Two cross members tie the rear end of a machine tending cart together, one low and one high; each is welded between side rails of 40 x 40 tube whose inner faces are 636 mm apart, and lies flush with them. Measured from its middle, each meets two 40 mm wide posts at ±135 and the lift mast's two M6 screws at ±30, which enter the low member from above and the high one from the front; the low member also takes two M5 screws of the rear wall from behind, at ±250, all on the faces' centrelines, and rests on two welded corner plates from ±195 outward. The posts press on the low member with 240 N each and push both members fore or aft with 170 N each, a jammed lift can push 2,000 N down at its middle and, as its table reaches 659 mm forward of the members, also pull the high one forward and push the low one back with up to 1,300 N each at the middle, and 200 members are needed a year for a workshop with coolant about.

The rails fix a 40 mm section, so this is S235 square tube, 40 x 40 x 3, sawn to 636 and drilled. The worst place is the low member's M6 holes when the lift jams: (1,000 x 288 + 240 x 183) / 3,950 = 84 MPa with the rails as the only supports. The posts' push fore or aft adds about 7, and that of the jammed lift 650 x 288 / 4,760 = 39, which makes 130 at most; the yield is 235.

A 3 mm wall holds only three turns of an M6 thread. The holes are therefore made for rivet nuts, 9 mm for M6 and 7 mm for M5, with a shallow countersink so that the heads lie flush under the mast's foot and the wall. The nuts are set last, after the frame has been welded and powder coated against the coolant.

Both members are the same piece. The M6 pair and the M5 pair lie on adjoining faces. A quarter turn about its length brings the M6 pair from the top to the front, as the high position needs. The M5 pair then points up and stays unused, which costs two holes with their nuts and saves a second part.

The part in CadQuery (millimetres):

```python
"""Rear member. It runs along z from one end, so its middle lies at z = 318; in the low position -X is up and +Y is the rear."""

import cadquery as cq

RIVET_NUT = {5: (7, 9.8, 5.5), 6: (9, 11.5, 6.5)}  # hole, length when set, thread
WALL_SCREW_X = 250
TUBE, TUBE_WALL, TUBE_R = 40, 3, 5
RAIL_X = 338
INNER_X = RAIL_X - TUBE / 2
MAST_SCREW_X = 30
H = TUBE / 2


def nut_holes(body, plane, origin, x, m):
    """For rivet nuts, whose countersunk heads lie flush."""
    d = RIVET_NUT[m][0]
    return (
        body.copyWorkplane(cq.Workplane(plane, origin=origin))
        .pushPoints([(INNER_X + s * x, 0) for s in (-1, 1)])
        .cskHole(d, d + 2, 90, depth=H)  # the countersink is 1 deep
    )


def frame_tube(width, length):
    bore = (
        cq.Workplane("XY")
        .rect(width - 2 * TUBE_WALL, TUBE - 2 * TUBE_WALL)
        .extrude(length)
        .edges("|Z")
        .fillet(TUBE_R - TUBE_WALL)
    )
    return (
        cq.Workplane("XY")
        .rect(width, TUBE)
        .extrude(length)
        .edges("|Z")
        .fillet(TUBE_R)
        .cut(bore)
    )


result = frame_tube(TUBE, 2 * INNER_X)
result = nut_holes(result, "ZX", (0, H, 0), WALL_SCREW_X, 5)
result = nut_holes(result, "ZY", (-H, 0, 0), MAST_SCREW_X, 6)
```
